It closes the gear case of a robot's wheel and carries the inner end of the wheel's axle. Measure from the case's rear face, on the axle's line.
- The case's rear face is 58 mm wide and reaches 29 mm below the axle. It has a 50 mm bore round the axle and four M4 threads on a 47 mm square.
- Bearing 6001 (12 x 28 x 8 mm, sealed on both sides, inner ring 17.1 mm outside) lies from 2 mm outside that face to 6 mm inside. It is already pressed on the axle when the cover goes on.
- At peak torque the bearing presses with about 300 N across the axle and 130 N outward along it.
- The case swivels about an upright axis 30 mm in front of the face. All of it must stay within 66 mm of that axis.
- Dusty floors near by, indoors.
- 80 a year.

The bearing must run true to the case's bore, so one piece carries both fits. A spigot of 49.96 mm enters the 50 mm bore, and the bearing's seat lies inside it. Both are milled from plate in one set-up, which keeps them concentric.

The spigot is 6 mm high and the flange 5 mm thick. The seat is 8 mm deep, so it takes the whole bearing, flush with the spigot's end. It is bored to 28 mm without a press: the bearing comes with the axle and has to slide in.

Behind the seat 3 mm of flange remain, with a 23 mm hole. This lip takes the outward 130 N on the outer ring alone and keeps clear of the inner ring. The bearing's own seals keep dust from getting in through the hole.

The flange is 58 mm square, as wide as the case, with 5 mm corners and four 4.5 mm holes. Its far corners turn at 46 mm at most, inside the 66 mm allowed.

The model, in FreeCAD:

```python
"""Case cover."""

import FreeCAD as App
import Part
from FreeCAD import Vector

BREAK = 0.5  # lead-in chamfer at the mouth of the bearing's seat
PILOT_PLAY = 0.04  # off the spigot's diameter, so that it enters the case's bore
CLEAR = {2.5: 2.9, 3: 3.4, 4: 4.5, 5: 5.5, 6: 6.6, 8: 9}  # ISO 273 medium
BEARINGS = {  # bore, outside, width, inner ring
    "6001": (12, 28, 8, 17.1), "6901": (12, 24, 6, 15.8), "6902": (15, 28, 7, 19.2), "6800": (10, 19, 5, 12.9), "688": (8, 16, 5, 10.6), "625": (5, 16, 5, 8.5)}
CASE_W = 58
CROWN_ROOM = 50
LIP_D = 23
COVER_T, COVER_SPIGOT_L, COVER_SCREWS = 5, 6, 47


def corners_of(size, z=0):
    return [Vector(i * size[0] / 2, j * size[1] / 2, z) for i in (-1, 1) for j in (-1, 1)]


def drill(shape, places, diameter, depth):
    return shape.cut([Part.makeCylinder(diameter / 2, depth, p - Vector(0, 0, depth)) for p in places])


def lead_in(shape, places, diameter):
    return shape.cut([Part.makeCone(diameter / 2, diameter / 2 + BREAK, BREAK, p - Vector(0, 0, BREAK)) for p in places])


def make_case_cover():
    spigot = COVER_SPIGOT_L
    cover = Part.makeBox(CASE_W, CASE_W, COVER_T, Vector(-CASE_W / 2, -CASE_W / 2, -COVER_T))
    cover = cover.makeFillet(5, [e for e in cover.Edges if e.BoundBox.ZLength > COVER_T / 2])
    cover = cover.fuse(Part.makeCylinder((CROWN_ROOM - PILOT_PLAY) / 2, spigot)).removeSplitter()
    cover = drill(cover, [Vector(0, 0, spigot)], *BEARINGS["6001"][1:3])
    cover = lead_in(cover, [Vector(0, 0, spigot)], BEARINGS["6001"][1])
    cover = drill(cover, [Vector(0, 0, spigot)], LIP_D, spigot + COVER_T)
    cover = drill(cover, corners_of((COVER_SCREWS,) * 2), CLEAR[4], COVER_T)
    return cover.removeSplitter()


result = make_case_cover()
Part.show(result)
```
